Design the rear closure of a pig's electronics housing, 20 a year. Its seat, the datum, bears on a 70 mm clamp ring; the housing's bore behind it is 40 mm H8. Six M4 screws on a 61 mm circle hold it, two of them through a tow bracket as well. The bracket lies on the outer face, centres on a 34.9 mm pilot 1.5 mm deep, and is clocked by a 3 mm dowel 22 mm across and 6 mm up from the axis. It pulls with 4.1 kN, in a bend up to 52° off the axis, which puts 3.2 kN sideways. A connector with a 14 mm body must not stand proud of that face; its 33.5 mm flange and nose are 9 mm tall together, with two M4 screws 25 mm apart. Inside, a tray foot 1.9 mm thick hangs on two M3 x 8 screws, 20 mm apart and 1 mm below the axis. Line pressure is 40 bar, in water or fuel.

One piece has to seal the bore, hold the connector and locate the tow bracket. The recess does the last two jobs: at 35 mm in diameter and 9 mm deep it hides the connector, and its rim takes the bracket's pilot and so its side load. The bracket's screws pass through the cap, so the straight pull goes past it into the housing.

The recess floor lies 1 mm below the seat, so 12 mm of metal remains in the 13 mm plug. That is enough for blind M4 threads from outside and blind M3 threads from inside; no screw opens a leak path. Two O-ring grooves seal the plug, and pressure pushes it home. The dowel hole is blind in the 8 mm flange. Two M4 jacking threads free the cap.

It is turned from 316, plug first, then held by the plug to bore the recess. Holes are drilled from both faces.

The part in build123d (millimetres):

```python
"""Rear cap."""

from math import acos, ceil, cos, hypot, radians, sin, tan
from build123d import *

PITCH = {2.5: 0.45, 3: 0.5, 4: 0.7, 5: 0.8}
CLEAR = {2.2: 2.5, 3: 3.4, 4: 4.5}
GRIP, TAP_LEAD = 5, 3  # thread that a screw engages; pitches that the tap goes past its tip
POINT = 140  # drill point
EDGE = 0.5  # chamfer
DOWEL_IN = 5
DOWEL_DRILL = 2.8
DOWEL_TIGHT = 2.98
GLAND_DEEP = 1.6
GLAND_WIDE = 2.65
SEAL_PLAY = 0.05
PLUG_LONG, GLANDS = 13, (3, 7.5)  # each gland's distance from the seat
LEAD_IN = (1.5, 0.5)  # long, deep
FLANGE_D = 70
BODY_BORE = 40
BOLT_CIRCLE, BOLTS, JACKS = 61, (30, 90, 150, 210, 270, 330), (0, 180)
CAP_THICK, RECESS_D, RECESS_DEEP = 8, 35, 9
BULKHEAD_SEAT = 14
BULKHEAD_SCREWS = 25
CAP_DOWEL = (22, 6)
TRAY_SHEET = 1.9
TRAY_SCREWS = 20
TRAY_SCREW_Z = -1


def contour(corners, closed=True):
    """Steps (point, centre, sense) through corners (x, y). A third number rounds that corner; a line has no centre."""
    steps = []
    for k, (x, y, *radius) in enumerate(corners):
        if not radius or not closed and k in (0, len(corners) - 1):
            steps.append(((x, y), None, 0))
            continue
        here = Vector(x, y)
        back, on = ((Vector(*corners[i % len(corners)][:2]) - here).normalized() for i in (k - 1, k + 1))
        half = acos(back.dot(on)) / 2
        start, end = (here + way * (radius[0] / tan(half)) for way in (back, on))
        centre = here + (back + on).normalized() * (radius[0] / sin(half))
        steps += [((start.X, start.Y), None, 0), ((end.X, end.Y), (centre.X, centre.Y), 1 if on.cross(back).Z > 0 else -1)]
    return [s for k, s in enumerate(steps) if not k or (Vector(*s[0]) - Vector(*steps[k - 1][0])).length > 1e-5]


def outline(corners, plane=Plane.XY):
    """A sketch of the closed contour."""
    steps = contour(corners)
    with BuildSketch(plane) as sketch:
        with BuildLine():
            for (start, _, _), (end, centre, sense) in zip(steps, steps[1:] + steps[:1]):
                if centre:
                    RadiusArc(start, end, -sense * hypot(end[0] - centre[0], end[1] - centre[1]))
                else:
                    Line(start, end)
        make_face()
    return sketch.sketch


def section(outside, inside=None):
    """The half section of a turned piece; both lists hold (x, radius) and run toward +x."""
    return outline(outside + (inside or [(outside[0][0], 0), (outside[-1][0], 0)])[::-1])


def band(x0, x1, d, edge0=EDGE, edge1=EDGE):
    """A diameter from x0 to x1 with chamfered ends; negative chamfers open a bore."""
    start = [(x0, d / 2 - edge0), (x0 + abs(edge0), d / 2)] if edge0 else [(x0, d / 2)]
    return start + ([(x1 - abs(edge1), d / 2), (x1, d / 2 - edge1)] if edge1 else [(x1, d / 2)])


def ring_of(circle, angles):
    """Places (y, z) on a bolt circle."""
    return [(-circle / 2 * sin(radians(a)), circle / 2 * cos(radians(a))) for a in angles]


def facing(x, way, places):
    """Places (y, z) on the end face at x that looks along way (1 or -1)."""
    return [Pos(x, y, z) * Rot(0, 90 * way, 0) for y, z in places]


def thread_depths(d, grip=GRIP, lead=TAP_LEAD):
    """How deep the tap and the drill go for a screw that engages grip."""
    tap = ceil(10 * (grip + lead * PITCH[d])) / 10
    return tap, ceil(10 * (tap + 1.6 * PITCH[d])) / 10


def drill_point(d):
    return d / 2 / tan(radians(POINT / 2))


def blind_thread(d, grip=GRIP, lead=TAP_LEAD):
    """The room of a blind tapped hole, below z = 0."""
    (tap, drill), core = thread_depths(d, grip, lead), d - PITCH[d]
    with BuildPart() as hole:
        revolve(outline([(0, 0), (d / 2, 0), (d / 2, -tap), (core / 2, -tap), (core / 2, -drill), (0, -drill - drill_point(core))], Plane.XZ), Axis.Z)
    return hole.part


def dowel_seat():
    """The room of a blind reamed hole with its lead-in, below z = 0."""
    r, core, drill = DOWEL_TIGHT / 2, DOWEL_DRILL / 2, DOWEL_IN + 0.6
    with BuildPart() as hole:
        revolve(outline([(0, 0), (r + 0.3, 0), (r, -0.3), (r, -DOWEL_IN), (core, -DOWEL_IN), (core, -drill), (0, -drill - drill_point(DOWEL_DRILL))], Plane.XZ), Axis.Z)
    return hole.part


def plug_outside(bore, seat=0):
    """The sealing plug of a closure, from its tip to the seat."""
    r, tip = (bore - SEAL_PLAY) / 2, seat - PLUG_LONG
    return [(tip, r - LEAD_IN[1]), (tip + LEAD_IN[0], r), (seat, r)]


def glands(bore, seat=0, places=GLANDS):
    """The sketch of a plug's O-ring grooves."""
    with BuildSketch() as sketch:
        with Locations([(seat - at, bore / 2 - GLAND_DEEP) for at in places]):
            Rectangle(GLAND_WIDE, GLAND_DEEP, align=(Align.MAX, Align.MIN))
    return sketch.sketch


CAP_OUTSIDE = plug_outside(BODY_BORE) + band(0, CAP_THICK, FLANGE_D)
RECESS_FLOOR = CAP_THICK - RECESS_DEEP
REAR_CAP_INSIDE = band(-PLUG_LONG, RECESS_FLOOR, BULKHEAD_SEAT, -EDGE, -EDGE) + band(RECESS_FLOOR, CAP_THICK, RECESS_D, 0, -EDGE)
TRAY_FOOT_HOLES = [(side * TRAY_SCREWS / 2, TRAY_SCREW_Z) for side in (-1, 1)]
TRAY_GRIP = 8 - TRAY_SHEET


def cap_blank(inside):
    """The turned cap with two glands, six screw holes and two jacking threads."""
    with BuildPart() as cap:
        revolve(section(CAP_OUTSIDE, inside), Axis.X)
        revolve(glands(BODY_BORE), Axis.X, mode=Mode.SUBTRACT)
        with Locations(facing(CAP_THICK, 1, ring_of(BOLT_CIRCLE, BOLTS))):
            Hole(CLEAR[4] / 2)
        with Locations(facing(CAP_THICK, 1, ring_of(BOLT_CIRCLE, JACKS))):
            Hole(4 / 2)
    return cap.part


with BuildPart() as cap:
    add(cap_blank(REAR_CAP_INSIDE))
    with Locations(facing(CAP_THICK, 1, [CAP_DOWEL])):
        add(dowel_seat(), mode=Mode.SUBTRACT)
    with Locations(facing(RECESS_FLOOR, 1, ring_of(BULKHEAD_SCREWS, JACKS))):
        add(blind_thread(4), mode=Mode.SUBTRACT)
    with Locations(facing(-PLUG_LONG, -1, TRAY_FOOT_HOLES)):
        add(blind_thread(3, TRAY_GRIP), mode=Mode.SUBTRACT)

result = cap.part
```
